A robot gear's output turns on crossed rollers, and this ring closes their track from the output side while it also holds the shaft seal. With the roller plane as zero, 5 mm rollers on a 62 mm circle press on it at 45° under 156 Nm of tilt and 1,560 N of side load; the rear race enters it with a 70.99 mm nose that ends at zero, and meets it 2.5 mm behind zero, with a 71 x 1 O-ring in the joint. Ahead of zero, a 58 x 70 x 4.5 lip seal must run on a land between 4.9 and 9.8 mm, nothing may stand beyond the output face at 11 mm or outside the arm's 86 mm bore, and twenty M3 cap screws on a 79 mm circle (sixteen evenly spaced, four halfway between) clamp it; 6,000 are needed a year.

No screw ends in this ring, so it has plain 3.4 mm holes and can be hardened right through. It is forged in 100Cr6, turned and drilled soft, hardened to 60 HRC and ground on land, register, cone and seal seat.

Lengthways, the races touch only on the land at 2.5 mm. The register's floor lies 0.4 mm beyond the end of the nose, so the nose can't hold the joint open. The O-ring's gland is 74 across and 0.75 deep, which leaves 0.8 mm to the screw holes.

The screw heads stand on a face 6 mm ahead of the rollers. From there a collar, 72.5 outside and 70 inside, runs 4.5 mm forward over the seal's full width. It ends at 10.5, half a millimetre behind the output face. The 5.5 mm screw heads clear the collar by 0.5 mm.

CAD program (build123d, mm):

```python
"""Front race."""

import math
from build123d import *

BREAK = 0.3  # small chamfer
ROOT_R = 0.4  # radius in turned corners
BODY_D = 85
ROLLER_PCD = 62
ROLLER_D = 5
VEE = ROLLER_D / math.sqrt(2)  # from a roller's centre to the corners of its square track
RELIEF_W, RELIEF_DEPTH = 0.8, 0.2  # wheel relief at the root of each vee
OUTER_SHOULDER_D = 63
FRONT_RACE_T = 6
COLLAR_D, COLLAR_L = 72.5, 4.5  # holds the lip seal
REGISTER_D = 71
LAND = 2.5  # the races meet this far behind the roller plane
SPLIT_GLAND_D, SPLIT_GLAND_DEPTH = 74, 0.75
RACE_PCD, RACE_HOLE_D = 79, 3.4
RACE_SCREWS = 16
SPLIT_SCREWS = 4
SPLIT_SCREW_ANGLE = 1.5 * 360 / RACE_SCREWS
SEAL_OD = 70


def half_section(*corners):
    """The half section of a round piece, from its corners as (diameter, height)."""
    with BuildSketch(Plane.XZ) as sketch:
        with BuildLine():
            Polyline(*[(d / 2, z) for d, z in corners], close=True)
        make_face()
    return sketch.sketch


def rims(piece, *corners):
    """The round edges of a piece at these (diameter, height)."""
    rounds = piece.edges().filter_by(GeomType.CIRCLE)
    return [e for e in rounds if any(math.hypot(2 * e.radius - d, e.arc_center.Z - z) < 0.001 for d, z in corners)]


def spaced(count, first=0):
    """Angles at even steps round the axis."""
    return [first + k * 360 / count for k in range(count)]


def polar(d, angle):
    return d / 2 * math.cos(math.radians(angle)), d / 2 * math.sin(math.radians(angle))


def mouths(pcd, angles, z, facing):
    """Planes for holes on a circle, in a face at z that looks up (1) or down (-1)."""
    return [Plane((*polar(pcd, a), z), z_dir=(0, 0, facing)) for a in angles]


def track(z):
    """Half section of the rollers' square track, with a relief at the root of each vee."""
    with BuildSketch(Plane.XZ) as sketch:
        with Locations((ROLLER_PCD / 2, z)):
            Rectangle(ROLLER_D, ROLLER_D, rotation=45)
            Rectangle(2 * (VEE + RELIEF_DEPTH), RELIEF_W)
    return sketch.sketch


seat, end = -FRONT_RACE_T, -FRONT_RACE_T - COLLAR_L
floor, gland = -RELIEF_W / 2, LAND - SPLIT_GLAND_DEPTH
with BuildPart() as race:
    revolve(half_section(
        (OUTER_SHOULDER_D, floor), (REGISTER_D, floor), (REGISTER_D, gland), (SPLIT_GLAND_D, gland), (SPLIT_GLAND_D, LAND), (BODY_D, LAND),
        (BODY_D, seat), (COLLAR_D, seat), (COLLAR_D, end), (SEAL_OD, end), (SEAL_OD, seat), (OUTER_SHOULDER_D, seat)), Axis.Z)
    chamfer(rims(race, (REGISTER_D, gland), (BODY_D, LAND), (BODY_D, seat), (COLLAR_D, end), (SEAL_OD, end), (OUTER_SHOULDER_D, seat)), BREAK)
    fillet(rims(race, (REGISTER_D, floor), (SPLIT_GLAND_D, gland), (COLLAR_D, seat), (SEAL_OD, seat)), ROOT_R)
    revolve(track(0), Axis.Z, mode=Mode.SUBTRACT)
    with Locations(mouths(RACE_PCD, spaced(RACE_SCREWS) + spaced(SPLIT_SCREWS, SPLIT_SCREW_ANGLE), LAND, 1)):
        Hole(RACE_HOLE_D / 2, FRONT_RACE_T + LAND)

result = race.part
```
